This housing is the elbow of a 20 kg robot arm; it turns on the lower arm and carries the forearm's roll unit, in coolant splash, 1,500 a year. With the elbow axis as X, Y backward and Z up, it takes the elbow reducer at x = -65 (126 mm body, 30 deep, twelve M8 on 144), its motor at x = 10 (95 mm pilot, four M6 on 115), the roll unit at y = -150, z = 140 (115 mm body, 32.5 deep, twelve M5 on 132), a belt motor 150 mm beside the roll axis, a motor-carrying cover at y = 42 and a cable duct at x = -248, y = -108, z = 160 (four M6 on 49). The roll unit's input sleeve runs in a 30 × 42 × 7 mm bearing, bonded in against a shoulder at y = -20, and a cover over the elbow motor sits on the face at x = 10, held by two M6 rods at y = ±72, z = 0. The elbow gives 1,030 N m at its peak, its grease must stay away from the cables, and two 40 × 30 × 20 mm buffers must meet flats on the lower arm at 86° down and 181° up.

Seats that look five ways round two separate rooms call for a cored sand casting, and A356 keeps weight off the arm's end. One core forms the cable room behind the roll unit, the other the grease room between reducer and motor. A web with a shaft way of about 42 mm and a 52 mm seal seat closes the grease room toward the motor.

The reducer's twelve M8 hold by friction: at 15 kN each, 12 × 15,000 × 0.15 × 0.072 m gives 1,940 N m against 1,030. Their threads are 17 mm deep, twice the diameter, because the metal is soft. A 156 mm ring leaves 20 mm of wall round the roll unit for its M5.

A box runs out sideways for the belts, open to the rear cover, with a window on top for reaching them. A solid horn carries the buffers. Their seats stay as cast, and are laid out with the 1.2° draft included so that the blocks touch at the right angle of the joint. They are not struck quite square: each leans with its seat, so the edge nearer the housing touches first and the far one, 40 mm out, stands 0.8 mm off. That is 4% of the block's thickness, which it makes up as it is squeezed.

CAD program (CadQuery, mm):

```python
"""Elbow housing."""

import math
import cadquery as cq

ROLL_Z = 140  # forearm axis over the elbow axis
ELBOW_DOWN = 85
ELBOW_UP = 180
OVERRUN = 1  # from each of these to its hard stop
ELBOW_BUFFER_W, ELBOW_BUFFER_T = 40, 20
DRAFT = 1.2
STOCK = 3  # on machined faces of castings
BOND = 0.02  # play of a seat that is held by retaining compound
PITCH = {3: 0.5, 4: 0.7, 5: 0.8, 6: 1, 8: 1.25, 10: 1.5, 12: 1.75, 14: 1, 16: 2, 20: 1.5}
ZERO_SLOT, ZERO_DEPTH = 8, 3  # one on each side of every joint: at the axis's zero a gauge key enters both
ELBOW_MOTOR_PILOT, ELBOW_MOTOR_PCD, ELBOW_MOTOR_SCREW = 95, 115, 6
ELBOW_GEAR_PCD, ELBOW_GEAR_COUNT, ELBOW_GEAR_SCREW = 144, 12, 8
ELBOW_GEAR_BODY, ELBOW_GEAR_DEPTH = 126, 30
ROLL_UNIT_BODY = 115
ROLL_UNIT_DEPTH = 32.5
BELT_SPAN = 150
HEAD_R = 90
HEAD_HUB_X = -246
STOP_PAD = 62
STOP_PAD_REACH = (120, 95)
ELBOW_DUCT_X = HEAD_HUB_X - 2
PIPE_BORE = 34
PIPE_PCD = 49
ELBOW_PIPE_FLAT = 6
ELBOW_SEAT_X = -65
ELBOW_MOTOR_X = 10
ROLL_SEAT_Y, ROLL_RING_D = -150, 156
ROLL_PLATE_Y = -14
BELT_COVER_Y = 42
SLACKEN = 6
TIGHTEN = 1.5
ELBOW_TOP, ELBOW_LID_Y, ELBOW_LID_Z = 200, -62, 212
ELBOW_PIPE = (-108, 160)
BELT_LID_AT = (148, 14, 183)


def face(way, x=0, y=0, z=0):
    """The plane through a point that looks that way."""
    across, out = {"+X": ((0, 1, 0), (1, 0, 0)), "-X": ((0, -1, 0), (-1, 0, 0)), "+Y": ((-1, 0, 0), (0, 1, 0)),
                   "-Y": ((1, 0, 0), (0, -1, 0)), "+Z": ((1, 0, 0), (0, 0, 1)), "-Z": ((1, 0, 0), (0, 0, -1))}[way]
    return cq.Plane((x, y, z), across, out)


def polar(r, degrees, x=0, y=0):
    return x + r * math.cos(math.radians(degrees)), y + r * math.sin(math.radians(degrees))


def bolt_circle(d, count, start=0):
    return [polar(d / 2, start + 360 * k / count) for k in range(count)]


def grid(w, h, x=0, y=0):
    return [(x + i * w / 2, y + j * h / 2) for i, j in ((-1, -1), (1, -1), (1, 1), (-1, 1))]


def oblong(w, h, r, x=0, y=0):
    """An outline is a list of arcs (x, y, r), anticlockwise, joined by their tangents; a hollow arc has a negative r."""
    return [(*p, r) for p in grid(w - 2 * r, h - 2 * r, x, y)]


def cornered(*corners):
    """The outline of a polygon whose corners (x, y, r) are rounded."""
    arcs = []
    for before, (x, y, r), after in zip(corners[-1:] + corners, corners, corners[1:] + corners):
        a, b = (cq.Vector(p[0] - x, p[1] - y, 0).normalized() for p in (before, after))
        turn = b.cross(a).z
        centre = cq.Vector(x, y, 0) + (a + b) * (r / abs(turn))
        arcs.append((centre.x, centre.y, math.copysign(r, turn)))
    return arcs


def flatted(x, y, radius, flat, angle, r=8):
    """The outline of a circle with a flat that looks that way."""
    reach = radius - r + 0.05
    return [(x, y, radius), *((*polar(reach, angle + side * math.degrees(math.acos((flat - r) / reach)), x, y), r) for side in (-1, 1))]


def grown(outline, by):
    return [(x, y, r + by) for x, y, r in outline]


def arcs_of(outline):
    """Start, middle and end of each arc of an outline."""
    ways = [math.degrees(math.atan2(b[1] - a[1], b[0] - a[0]) + math.asin((a[2] - b[2]) / math.dist(a[:2], b[:2]))) for a, b in zip(outline, outline[1:] + outline)]
    arcs = []
    for (x, y, r), come, go in zip(outline, ways[-1:] + ways, ways):
        swept = (go - come) % 360 - (360 if r < 0 else 0)
        arcs.append([polar(r, come - 90 + swept * k / 2, x, y) for k in range(3)])
    return arcs


def sketch(outline, on, offset=0):
    """A workplane with the outline drawn on it."""
    plane = cq.Workplane(on).workplane(offset=offset)
    if len(outline) == 1:
        x, y, r = outline[0]
        return plane.transformed(rotate=(0, 0, -55), offset=(x, y, 0)).circle(r)
    arcs = arcs_of(outline)
    wire = plane.moveTo(*arcs[0][0])
    for (_, middle, end), after in zip(arcs, arcs[1:]):
        wire = wire.threePointArc(middle, end).lineTo(*after[0])
    return wire.threePointArc(*arcs[-1][1:]).close()


def spun(corners, on):
    """A round body from its corners (diameter, z)."""
    section = cq.Plane(on.origin, on.xDir, on.yDir * -1)
    return cq.Workplane(section).polyline([(d / 2, z) for d, z in corners]).close().revolve(360, (0, 0, 0), (0, 1, 0))


def slab(outline, parting, up, down=0, edge=0, under=0, draft=DRAFT):
    """A cast body that is drawn from the parting plane to both sides; edge and under round its two ends."""
    block = cq.Workplane(parting)
    for way, height, radius in ((1, up, edge), (-1, down, under)):
        if height:
            half = sketch(outline, parting).extrude(way * height, taper=draft)
            if radius:
                half = half.faces(cq.selectors.DirectionMinMaxSelector(parting.zDir * way)).edges().fillet(radius)
            block = block.union(half)
    return block


def lying(outline, on, length, pull, first):
    """A cast body whose length lies in the parting plane: both ends fall away from the parting by the draft. first rounds the near one."""
    pull, fall = cq.Vector(pull), 500 * math.tan(math.radians(DRAFT))
    block = sketch(outline, on, -0.3).extrude(length + 0.6)
    block = block.faces(cq.selectors.DirectionMinMaxSelector(on.zDir, False)).edges().fillet(first)
    side = cq.Plane(on.origin, pull, pull.cross(on.zDir))
    for z, out in ((0, -1), (length, 1)):
        roof = [(s, z + out * h) for s, h in ((-500, -fall), (0, 0), (500, -fall), (500, 5), (-500, 5))]
        block = block.cut(cq.Workplane(side).polyline(roof).close().extrude(1000, both=True))
    return block


def pocket(on, outline, depth=0, above=0):
    return sketch(outline, on, above).extrude(-(depth + above))


def bore(on, d, depth=0, lead=0, above=0):
    """lead: chamfer of a fit"""
    wall = [(d, -lead), (d + 2 * lead, 0)] if lead else [(d, above)]
    return spun([(0, -depth), (d, -depth), *wall, (0, above)], on)


def drilled(on, at, d, depth, core, deep):
    """Holes that go on with a smaller diameter."""
    return (
        cq.Workplane(on)
        .pushPoints(at).circle(d / 2).extrude(-depth)
        .pushPoints(at).circle(core / 2).extrude(-deep)
    )


def threads(on, at, d, depth, through=None, pitch=None):
    """through: depth of a core hole that breaks out"""
    pitch = pitch or PITCH[d]
    return drilled(on, at, d, depth, d - pitch, through or depth + 3 * pitch)


def reamed(on, at, d, depth):
    return drilled(on, at, d, depth, d - 0.2, depth + 1)


def faced(on, d, above=STOCK + 1):
    return bore(on, d, above=above)


def zero_slot(on, r0, r1, angle):
    return pocket(on, [(*polar(r, angle), ZERO_SLOT / 2) for r in (r0, r1)], ZERO_DEPTH)


def swung(x, y, degrees):
    return polar(x, degrees, *polar(y, degrees + 90))


def buffer_seat(x, half, reach, angle):
    """The cast seat, leaning by the draft, of a buffer that runs from x toward -X. It meets a flat of the lower arm, which lies at (half, reach) and has swung by angle."""
    side, lean = math.copysign(1, half), math.radians(DRAFT)
    out = cq.Vector(0, *polar(-side, angle))
    along = cq.Vector(-math.cos(lean), 0, 0) - out * math.sin(lean)
    origin = cq.Vector(x, *swung(half + side * ELBOW_BUFFER_T, reach, angle)) + along * (ELBOW_BUFFER_W / 2)
    return cq.Plane(origin, along, cq.Vector(-math.sin(lean), 0, 0) + out * math.cos(lean))


def on_seat(seat, step):
    """A point (y, z) on the line where a buffer's seat runs into the parting plane, a step anticlockwise from its middle."""
    out = cq.Vector(0, seat.zDir.y, seat.zDir.z).normalized()
    point = seat.origin - out * (seat.origin.x * math.tan(math.radians(DRAFT))) + cq.Vector(1, 0, 0).cross(out) * step
    return point.toTuple()[1:]


CENTRE = [(0, 0)]
X = (1, 0, 0)
CLIP_REACH = 18
BOX = cornered((-94, 62, 14), (-94, -30, 14), (-68, -76, 14), (-25, -100, 14), (45, -100, 14), (94, -50, 14), (94, 45, 14), (60, 76, 14), (-70, 76, 14))
BOX_RODS = [(-72, 0), (72, 0)]
ELBOW_SEAT = face("-X", ELBOW_SEAT_X)
ELBOW_MOTOR_SEAT = face("+X", ELBOW_MOTOR_X)
ELBOW_PIPE_END = face("-X", ELBOW_DUCT_X, *ELBOW_PIPE)
ROLL_SEAT = face("-Y", 0, ROLL_SEAT_Y, ROLL_Z)
ROLL_PLATE_SEAT = face("-Y", BELT_SPAN, ROLL_PLATE_Y, ROLL_Z)
BELT_COVER_SEAT = face("+Y", 0, BELT_COVER_Y, ROLL_Z)
ELBOW_WINDOW = face("+Z", 0, ELBOW_LID_Y, ELBOW_LID_Z)
ELBOW_CLIP_SEAT = face("+Z", 18, 16, ELBOW_TOP + 1)
BELT_WINDOW = face("+Z", *BELT_LID_AT)
ELBOW_BUFFERS = [buffer_seat(-113, side * STOP_PAD, -reach, side * (limit + OVERRUN)) for side, limit, reach in zip((-1, 1), (ELBOW_DOWN, ELBOW_UP), STOP_PAD_REACH)]
ELBOW_HORN = cornered((*on_seat(ELBOW_BUFFERS[0], -22), 8), (*on_seat(ELBOW_BUFFERS[0], 30), 8), (*on_seat(ELBOW_BUFFERS[1], -21), 6), (*on_seat(ELBOW_BUFFERS[1], 22), 6), (-134, 116, 14))
ROLL_UNIT_HOLES = bolt_circle(132, 12)
BELT_COVER_HOLES = [(x, y) for x in (-62, 50) for y in (-38, 38)]
PLATE_SCREWS = [(x, y) for x, side in ((-51, 37), (48, 28)) for y in (-side, side)]  # about a belt motor's shaft, X away from the forearm
BEND_PLATE_SCREWS = [(-BELT_SPAN - x, y) for x, y in PLATE_SCREWS]
PULLEY_WAY = [(-SLACKEN, 0, 28), (TIGHTEN, 0, 28)]
BELT_COVER_DOWELS = [(-76, -38), (-48, 38)]
ELBOW_CUTS = {
    "reducer face": faced(ELBOW_SEAT, 2 * HEAD_R + 6),
    "reducer pilot": bore(ELBOW_SEAT, ELBOW_GEAR_BODY, ELBOW_GEAR_DEPTH + 1, 1),
    "reducer threads": threads(ELBOW_SEAT, bolt_circle(ELBOW_GEAR_PCD, ELBOW_GEAR_COUNT), ELBOW_GEAR_SCREW, 17),
    "pipe end": faced(ELBOW_PIPE_END, 76),
    "pipe threads": threads(ELBOW_PIPE_END, bolt_circle(PIPE_PCD, 4, 45 - ELBOW_PIPE_FLAT), 6, 14),
    "elbow zero slot": zero_slot(ELBOW_SEAT, 85, 97, 180),
    "box seat": pocket(ELBOW_MOTOR_SEAT, grown(BOX, 1), above=4),
    "motor pilot": bore(ELBOW_MOTOR_SEAT, ELBOW_MOTOR_PILOT, 6, 1),
    "seal seat": bore(face("+X", ELBOW_MOTOR_X - 6), 52, 13, 1),
    "motor threads": threads(ELBOW_MOTOR_SEAT, bolt_circle(ELBOW_MOTOR_PCD, 4, 45), ELBOW_MOTOR_SCREW, 13),
    "rod threads": threads(ELBOW_MOTOR_SEAT, BOX_RODS, 6, 15),
    "roll face": faced(ROLL_SEAT, ROLL_RING_D + 4, 5),
    "roll pilot": bore(ROLL_SEAT, ROLL_UNIT_BODY, ROLL_UNIT_DEPTH + 1, 1),
    "roll threads": threads(ROLL_SEAT, ROLL_UNIT_HOLES, 5, 12),
    "roll zero slot": zero_slot(ROLL_SEAT, 77.5, 80, 90),
    "roll plate face": pocket(ROLL_PLATE_SEAT, oblong(142, 120, 11, 3), above=7),
    "pulley way": pocket(ROLL_PLATE_SEAT, PULLEY_WAY, 6),
    "roll plate threads": threads(ROLL_PLATE_SEAT, PLATE_SCREWS, 5, 13),
    "grease seat": faced(face("-Y", -21, -92, 0), 18, 3),
    "grease inlet": threads(face("-Y", -21, -92, 0), CENTRE, 10, 8, 16, 1),
    "belt cover face": pocket(BELT_COVER_SEAT, oblong(BELT_SPAN + 165, 124, 11, 2.5 - BELT_SPAN / 2, 8), above=7),
    "sleeve bearing face": faced(face("+Y", 0, -12, ROLL_Z), 48),
    "sleeve bearing seat": bore(face("+Y", 0, -12, ROLL_Z), 42 + BOND, 8, 0.5),
    "sleeve way": bore(face("+Y", 0, -20, ROLL_Z), 39, 9),
    "belt cover threads": threads(BELT_COVER_SEAT, BELT_COVER_HOLES + BEND_PLATE_SCREWS, 5, 12),
    "dowel holes": reamed(BELT_COVER_SEAT, BELT_COVER_DOWELS, 5, 8),
    "window face": pocket(ELBOW_WINDOW, oblong(120, 68, 11), above=4),
    "window": pocket(ELBOW_WINDOW, oblong(64, 44, 11), 28),
    "lid threads": threads(ELBOW_WINDOW, grid(78, 42), 5, 10),
    "belt window face": pocket(BELT_WINDOW, oblong(136, 84, 11, 6), above=5),
    "belt window": pocket(BELT_WINDOW, oblong(76, 42, 11), 24),
    "belt lid threads": threads(BELT_WINDOW, grid(92, 0)[:2], 5, 9),
    "clip seat": pocket(ELBOW_CLIP_SEAT, [(8, 0, 22)], above=STOCK),
    "clip thread": threads(ELBOW_CLIP_SEAT, [(CLIP_REACH, 0)], 6, 10),
}
BUFFER_HOLES = [(side * ELBOW_BUFFER_W / 4, 0) for side in (-1, 1)]
ELBOW_JIG_CUTS = {f"buffer threads {k}": threads(seat, BUFFER_HOLES, 5, 10.5) for k, seat in enumerate(ELBOW_BUFFERS, 1)}


def elbow_housing_form():
    parting = face("+X")
    return (
        slab(BOX, parting, ELBOW_MOTOR_X + STOCK, -ELBOW_SEAT_X - 1, under=5)
        .union(slab([(0, 0, HEAD_R - 3)], parting, 0, STOCK - ELBOW_SEAT_X))
        .union(slab(cornered((-112, 79, 8), (BELT_COVER_Y + 5, 79, 8), (BELT_COVER_Y + 5, ELBOW_TOP + STOCK, 16), (-112, ELBOW_TOP + STOCK, 16)), parting, 58, 62, 6, 6))
        .union(slab(oblong(160, 30, 6, -38, 72), parting, ELBOW_MOTOR_X - 2, 60))
        .union(slab(oblong(64, 30, 3, ELBOW_LID_Y, ELBOW_LID_Z + STOCK - 15), parting, 49, 49))  # pad for the lid
        .union(slab(cornered((ROLL_PLATE_Y - 7, 91, 6), (BELT_COVER_Y + 7, 91, 6), (BELT_COVER_Y + 7, 189, 6), (ROLL_PLATE_Y - 7, 189, 6)), parting, BELT_SPAN + 60, edge=4))  # belt box
        .union(lying([(0, 0, ROLL_RING_D / 2)], face("-Y", 0, -98, ROLL_Z), -ROLL_SEAT_Y - 94, X, first=5))
        .union(slab(oblong(89, 104, 14, ELBOW_PIPE[0] + 1, ELBOW_PIPE[1] - 1), parting, 0, 110, under=8))  # cable boss
        .union(slab(flatted(*ELBOW_PIPE, 34.5, 27.5, ELBOW_PIPE_FLAT), face("+X", -100), 0, STOCK - ELBOW_DUCT_X - 100))  # as thick as its flange, so that it draws from the sand
        .union(slab(cornered((-142, 70, 3), (-90, 14, 3), (-90, 70, 3)), parting, 6, 6, 2, 2))  # rib
        .union(slab(ELBOW_HORN, parting, 0, 156, under=2))  # horn for the buffers
    )


def elbow_housing_rooms():
    parting, forward = face("+X"), face("-Y", 0, 0, ROLL_Z)
    hollow = (
        spun([(0, -20), (35, -20), (35, 100), (96, 108), (108, 114), (108, 185), (0, 185)], forward)
        .union(slab(oblong(82, 86, 10, -68, 144), parting, 48, 50, 6, 6))
        .union(slab(oblong(34, 52, 10, -88, 160), parting, 0, 92))
        .union(slab(oblong(64, 66, 12, ELBOW_PIPE[0] + 4, ELBOW_PIPE[1]), face("+X", -82), 18, 18, 6, 6))
        .union(slab([(*ELBOW_PIPE, PIPE_BORE / 2 + 3)], face("+X", -92), 0, -ELBOW_DUCT_X - 62))
        .union(slab(oblong(BELT_SPAN + 89, 62, 29, 2.5 - BELT_SPAN / 2, 0), face("+Y", 0, BELT_COVER_Y, ROLL_Z), 30, BELT_COVER_Y + 10, under=2))
    )
    gear_room = (
        slab([(0, 0, 60)], face("+X", -95), 70)
        .union(slab([(0, 0, 80)], face("+X", -21), 8, 8, 5, 5))
        .union(slab([(0, 0, 21)], face("+X", -22), 60))
    )
    return [hollow, gear_room]


housing = elbow_housing_form()
for room in elbow_housing_rooms():
    housing = housing.cut(room)
for cut in (ELBOW_CUTS | ELBOW_JIG_CUTS).values():
    housing = housing.cut(cut)

result = housing
```
